- Couples a small load cell to a quick-release buckle in the pull line of a walking aid.
- Datum: the upper edge of the buckle's lower bar; heights go up the pull.
- Buckle: made for webbing. Its slot is 21 wide and 5 high, above the bar. The bar is 3.5 high, and the frame 3.2 thick and 28 wide. The buckle's body begins at 5.
- Load cell, below: its end face is 16.5 × 6.7, with an M3 stud that stands out 5, through a 0.2 shim.
- Pull: 80 N at each step, 152 N at most. The cell must stay square to the buckle.
- It lies over the front of the thigh under soft cloth, so it should be small and smooth.
- 40 a year.

A webbing loop would fit the buckle but let the cell twist, so I use a shackle. Two cheeks straddle the bar, and two 2.5 mm pins pass through the buckle's slot and bear on the bar's upper edge. The pins are 17 mm apart, near the slot's ends, which keeps the cell square.

The slot between the cheeks is 3.4 mm for the 3.2 mm frame, and 8.6 mm deep, 0.3 mm more than the bar needs. Each cheek is 1.8 mm thick. The pins are 6 mm long and end 0.5 mm below the outer faces, so each fills 1.3 mm of a cheek. At 152 N a cheek takes 38 N at each pin: 12 MPa of bearing, and under 7 MPa of shear in the 2.3 mm above the hole. 6061-T6 is ample.

Below the slot 6.4 mm of solid is tapped M3, for the 4.8 mm of stud that is left after the shim. The body is 24 by 15 by 7 mm, milled from bar. Both cheeks are reamed before the slot is cut, so the holes line up and the pins press in. Tumbling takes off the sharp edges.

The part in build123d (millimetres):

```python
"""Clevis. The upper adapter of the load cell is a shackle: its cheeks straddle the buckle's bar, and its two pins pass through the ends of the strap slot.
The origin is the middle of the cheeks' top, 4.8 above the datum on the buckle's bar; y goes up the pull."""

from build123d import *

ON_BASE = (Align.CENTER, Align.CENTER, Align.MIN)
CLEVIS_W = 24
CLEVIS_L = 15
CLEVIS_T = 7
CLEVIS_SLOT = 3.4
CLEVIS_DEPTH = 8.6
CLEVIS_R = 3
PIN_D = 2.5
PIN_X = 8.5
PIN_DOWN = 3.55
PIN_TIGHT = 0.02


def slab(x, y, z):
    return Solid.make_box(x[1] - x[0], y[1] - y[0], z[1] - z[0], Plane((x[0], y[0], z[0])))


TO_BACK = Rot(-90, 0, 0)

with BuildPart() as clevis:
    with BuildSketch():
        with Locations((0, -CLEVIS_L / 2)):
            RectangleRounded(CLEVIS_W, CLEVIS_L, CLEVIS_R)
        with Locations((PIN_X, -PIN_DOWN), (-PIN_X, -PIN_DOWN)):
            Circle((PIN_D - PIN_TIGHT) / 2, mode=Mode.SUBTRACT)
    extrude(amount=CLEVIS_T / 2, both=True)
    add(slab((-CLEVIS_W, CLEVIS_W), (-CLEVIS_DEPTH, 0), (-CLEVIS_SLOT / 2, CLEVIS_SLOT / 2)), mode=Mode.SUBTRACT)
    with Locations(Pos(0, -CLEVIS_L, 0) * TO_BACK):
        Cylinder(3 / 2, CLEVIS_L - CLEVIS_DEPTH, align=ON_BASE, mode=Mode.SUBTRACT)

result = clevis.part
```
